Two of these weights, 1,200 a year, keep the pendulum in an ROV's hull hanging down. Each must give at least 0.24 N m about the shaft when held out level, and must not disturb a compass nearby. It bolts to the outer face of a frame plate with two M5 screws at radius 97 mm, 11° to either side of its middle. A boss on the hull passes 31 mm out from that plate, and the hull leaves room to radius 110 mm. For transport, a screw with a 4 mm pointed end, bevelled 1.3 mm at 45°, comes in radially, 22 mm out from the plate and 20.5° from the weight's middle, down to radius 102 mm; backed out, its point stands at radius 107 mm. It must press the pendulum onto its stop, a rubber buffer, in the direction from the screw to the weight's middle. The screw comes on opposite sides of the middle for port and starboard, and one part should serve both. The air is dry.

Moment in little room calls for dense metal far out, and the compass rules out plain steel. I cast it in brass as a ring sector from radius 89 to 105 mm, 48° wide and 28 mm thick. That is about 34 cm³ or 0.29 kg, with its centre near 94 mm: 0.29 × 9.81 × 0.094 = 0.27 N m. The thickness leaves 3 mm to the passing boss, and the outer radius 2 mm to the backed-out screw.

The mould parts at mid-thickness, with 2° of draft both ways and 4 mm corners. Only holes are machined: two M5 threads 12 mm deep, and two countersunk holes for the transport screw, one toward each end, so that the same casting fits port and starboard.

Each countersink is 9 mm wide and sits at 20.9°, 0.8 mm past the screw's axis. The point therefore bears on one flank and pushes the pendulum sideways onto its stop.

The model, in FreeCAD:

```python
"""Pendulum weight. The shaft is the z axis and the weight's middle lies on +x; z = 0 is at mid-thickness, the frame plate's face at z = -14."""

import math
import FreeCAD as App
import Part
from FreeCAD import Vector

DRAFT = 2
LOCK_X = 44
LOCK_BITE = 3
LOCK_POINT_D = 4
LOCK_POINT_L = 1.3
FRAME_Z = 19
FRAME_T = 3
FRAME_R = 105
FRAME_OUT = FRAME_Z + FRAME_T
PITCH_STOP = 95
SPACER_THREAD_DEPTH = 12
WEIGHT_R0, WEIGHT_T, WEIGHT_ANGLE, WEIGHT_SPAN, WEIGHT_SCREW_R, WEIGHT_SCREW_ANGLE = 89, 28, 15, 48, 97, 11
LOCK_HOLE_D, LOCK_HOLE_DEPTH, LOCK_SINK_D = 4.5, 6, 9
LOCK_OFFSET = (LOCK_SINK_D - LOCK_POINT_D) / 2 + LOCK_POINT_L - LOCK_BITE  # the countersink lies off the screw, whose point bears on one flank
PITCH_LOCKED = PITCH_STOP + 0.5  # the points draw the frame the last degree to its stop and wedge it into the buffer


def sin(angle):
    return math.sin(math.radians(angle))


def cos(angle):
    return math.cos(math.radians(angle))


def polar(r, angle, centre=Vector(0, 0, 0)):
    return centre + Vector(r * cos(angle), r * sin(angle), 0)


WEIGHT_SCREWS = [polar(WEIGHT_SCREW_R, a, Vector(0, 0, -WEIGHT_T / 2)) for a in (-WEIGHT_SCREW_ANGLE, WEIGHT_SCREW_ANGLE)]
LOCK_ANGLE = WEIGHT_ANGLE + PITCH_LOCKED - 90 + math.degrees(LOCK_OFFSET / FRAME_R)  # from the weight's middle to the transport screw's countersink


def weight_outline(z):
    """The sector with its rounded corners at height z, drawn in by the draft."""
    inset = abs(z) * math.tan(math.radians(DRAFT))
    level = Vector(0, 0, z)
    fillet = 4
    half = WEIGHT_SPAN / 2
    r_out, r_in = FRAME_R - fillet, WEIGHT_R0 + fillet
    a_out = half - math.degrees(math.asin(fillet / r_out))
    a_in = half - math.degrees(math.asin(fillet / r_in))

    # each corner: its centre's radius and angle, then the arc's start and end angles
    corners = []
    for r, a, start, end in (
        (r_out, a_out, a_out, half + 90),
        (r_in, a_in, half + 90, a_in + 180),
        (r_in, -a_in, 180 - a_in, 270 - half),
        (r_out, -a_out, 270 - half, 360 - a_out),
    ):
        centre = polar(r, a, level)
        corners.append([polar(fillet - inset, b, centre) for b in (start, (start + end) / 2, end)])

    c0, c1, c2, c3 = corners
    return Part.Wire([
        Part.Arc(*c0).toShape(),
        Part.LineSegment(c0[2], c1[0]).toShape(),
        Part.Arc(*c1).toShape(),
        Part.Arc(c1[2], polar(WEIGHT_R0 + inset, 0, level), c2[0]).toShape(),
        Part.Arc(*c2).toShape(),
        Part.LineSegment(c2[2], c3[0]).toShape(),
        Part.Arc(*c3).toShape(),
        Part.Arc(c3[2], polar(FRAME_R - inset, 0, level), c0[0]).toShape(),
    ])


def weight_body(z0, z1):
    """The weight as cast, with draft both ways from its middle."""
    return Part.makeLoft([weight_outline(z) for z in (z0, 0, z1)], True, True)


weight = weight_body(-WEIGHT_T / 2, WEIGHT_T / 2)
for p in WEIGHT_SCREWS:
    weight = weight.cut(Part.makeCylinder(2.5, SPACER_THREAD_DEPTH, p))
for a in (-LOCK_ANGLE, LOCK_ANGLE):
    p = polar(FRAME_R, a, Vector(0, 0, LOCK_X - FRAME_OUT - WEIGHT_T / 2))
    inward = polar(-1, a)
    hole = Part.makeCylinder(LOCK_HOLE_D / 2, LOCK_HOLE_DEPTH, p, inward)
    sink = Part.makeCone(LOCK_SINK_D / 2, LOCK_HOLE_D / 2, (LOCK_SINK_D - LOCK_HOLE_D) / 2, p, inward)
    weight = weight.cut(hole).cut(sink)

result = weight
Part.show(result)
```
